Three 14 mm holes in a prosthetic knee need closing against dirt and splashes, and must open again for service. Two lie in the side of a round frame of 25 mm radius, with a floor 2.3 mm below the surface on the hole's centre line but only 1.3 mm below it at the shallowest part of the rim; the third has a rim at least 1.9 mm high and is open in the middle to 13.4 mm. The knee may lie under 1 m of water, clothing rubs over the side holes, and one shape should serve all three, at 4,500 a year.

A soft plug that grips by its own stretch needs no screw or glue, and one shape for three places justifies a mould. TPU is tough against rubbing and springs back after removal.

The grip comes from a bead 14.4 mm across, 0.4 mm over the hole. I put it 0.7 mm above the floor, because the side holes are only 1.3 mm deep at their shallowest; any higher than that and it would lose its hold there. Above the bead the body is about 13.9 mm and slips in freely.

The lower edge tapers to 13.2 mm to find the hole. A metre of water pushes with only 0.01 MPa × 154 mm² = 1.5 N, so a solid disc 2.5 mm thick spans the open hole easily. Its outer edge is rounded by 0.8 mm, since it stands proud of the frame: by 0.2 mm on the hole's centre line, but by about 1 mm near the two edges where the round frame falls away from its flat top. Under the round, 0.4 mm of upright edge is left there, and clothing that rubs over it can catch and lift the plug. So the 0.8 mm drawn is too little, and the round must grow to 1.2 mm: it then begins 25.2 − 1.2 = 24.0 mm from the frame's centre line, level with the frame at those two edges and still 0.6 mm above the bead. The mould parts at the bead.

The part in build123d (millimetres):

```python
"""Side plug. z runs outward from the frame's centre line, so the side hole's floor is at z = 22.7."""

import math
from build123d import *

FOOT_R = 25
PLUG_D, PLUG_FLOOR = 14, 22.7
PLUG_BEAD = (PLUG_D / 2 + 0.2, PLUG_FLOOR + 0.7)  # grips the seat
PLUG = [(0, PLUG_FLOOR), (PLUG_D / 2 - 0.4, PLUG_FLOOR), PLUG_BEAD, (PLUG_D / 2 - 0.05, PLUG_FLOOR + 1.2), (PLUG_D / 2 - 0.08, FOOT_R + 0.2, 0.8), (0, FOOT_R + 0.2)]


def outline(corners, plane=Plane.XZ):
    """A sketch through these corners; a third number rounds its corner."""
    spots, ends = [Vector(*c[:2]) for c in corners], []
    with BuildSketch() as sketch:
        with BuildLine():
            for k, (corner, p) in enumerate(zip(corners, spots)):
                a, b = (spots[k - 1] - p).normalized(), (spots[(k + 1) % len(spots)] - p).normalized()
                half = math.radians(a.get_angle(b)) / 2
                run = corner[2] / math.tan(half) if len(corner) > 2 else 0
                ends.append((p + a * run, p + b * run))
                if run:
                    ThreePointArc(ends[-1][0], p + (a + b).normalized() * corner[2] * (1 / math.sin(half) - 1), ends[-1][1])
            for (_, start), (end, _) in zip(ends, ends[1:] + ends[:1]):
                if (end - start).length > 1e-6:
                    Line(start, end)
        make_face()
    return plane * sketch.sketch


section = PLUG

with BuildPart() as piece:
    revolve(outline(section), Axis.Z)

result = piece.part
```
